We need the large gear between the motor and the hollow reducer that turns a palletizing robot on its base.

Measure heights from the reducer's collar, on which the gear sits. The collar is 160 mm across, with eight M8 threads on a 138 mm circle, the first at 22.5°. A 110 mm journal rises through its centre. The motor's pinion has 18 teeth, module 2.5, 20° pressure angle, and turns 160 mm from the journal's axis. A 110 × 140 × 16 bearing sits on the journal 23 mm above the collar; its inner ring, 122 mm outside, rests on your part, while its outer ring stands still.

The motor peaks at 108 N m, and the gear turns at up to 612 rpm in oil. In work the drive gives the robot's axis at most 7,800 N m, through the reducer's 35:1. The room is 364 mm across. We build 1,000 robots a year, one gear each.

Centre distance and pinion fix the tooth count: 2 × 160 / 2.5 − 18 = 110.

At the motor's peak the gear takes 108 × 110 / 18 = 660 N m, or 4.8 kN at its 275 mm pitch circle. With a 20 mm face the tooth root sees 4,800 / (20 × 2.5 × 0.45) = 213 MPa. Tempered 42CrMo4 carries that. The flanks decide whether it must be hardened. In work the gear takes 7,800 / 35 = 223 N m, or 1.62 kN, which presses them with 190 × 2.5 × √(1,620 / (20 × 45) × 128 / 110) = 688 MPa. Tempered to 300 HB they endure about 750 MPa, a narrow margin; the motor's full peak gives 1,180 MPa, which they stand only rarely. So the steel stays unhardened, the teeth are hobbed after heat treatment and nothing distorts later. The blank is turned from a ring.

The bore is 110.04 mm and centres the wheel on the journal. Eight screw heads are sunk 9 mm, below the top face and clear of the bearing. A raised land, 118 mm across and 3 mm high, carries only the bearing's inner ring. Two 8 mm holes take the milling fixture's screws and later the puller.

The part in CadQuery (millimetres):

```python
"""A1 wheel."""

import math
import cadquery as cq

LEAD_IN = 1
FIT = 0.04
CLEARANCE = {8: 9}
COUNTERBORE = {8: 15}
FIXTURE_HOLE = 8
BACKLASH = 0.05  # modules, off each gear

module, wheel_teeth, face = 2.5, 110, 20
bearing = 110
count, thread, circle = 8, 8, 138  # screws


def polar(radius, angle):
    return cq.Vector(radius * math.cos(math.radians(angle)), radius * math.sin(math.radians(angle)))


def gear_outline(module, teeth):
    """Involute teeth of 20 degrees, the first centred on X."""
    pressure = math.radians(20)
    pitch = module * teeth / 2
    base, root, tip = pitch * math.cos(pressure), pitch - 1.25 * module, pitch + module
    thick = (math.pi / 2 - BACKLASH) / teeth + math.tan(pressure) - pressure
    radii = [root + (tip - root) * f for f in (0, 0.4, 1)]
    halves = [math.degrees(thick - math.tan(a) + a) for a in (math.acos(base / r) for r in radii)]
    sides = []
    for k in range(teeth):
        at = 360 * k / teeth
        up, down = ([polar(r, at + way * h) for r, h in zip(radii, halves)] for way in (-1, 1))
        sides += [
            cq.Edge.makeThreePointArc(*up),
            cq.Edge.makeLine(up[2], down[2]),
            cq.Edge.makeThreePointArc(*down[::-1]),
            cq.Edge.makeLine(down[0], polar(root, at + 360 / teeth - halves[0])),
        ]
    return cq.Wire.assembleEdges(sides)


top = cq.Workplane("XY", origin=(0, 0, face))

# A bore with a lead-in at its mouth.
seat_radius = (bearing + FIT) / 2
seat = (
    cq.Workplane("XZ")
    .polyline([
        (0, 0),
        (seat_radius + LEAD_IN, 0),
        (seat_radius, LEAD_IN),
        (seat_radius, face + 3),
        (0, face + 3),
    ])
    .close()
    .revolve(360, (0, 0, 0), (0, 1, 0))
)

wheel = (
    cq.Workplane("XY")
    .add(gear_outline(module, wheel_teeth))
    .toPending()
    .extrude(face)
    .union(top.circle((bearing + 8) / 2).extrude(3))
    .cut(seat)
)

wheel = (
    wheel.copyWorkplane(top)
    .polarArray(circle / 2, 180 / count, 360, count)
    .cboreHole(CLEARANCE[thread], COUNTERBORE[thread], thread + 1)
)

# For the milling fixture and the puller.
wheel = (
    wheel.copyWorkplane(top)
    .pushPoints([(side * 0.4 * module * wheel_teeth, 0) for side in (-1, 1)])
    .hole(FIXTURE_HOLE)
)

result = wheel
```
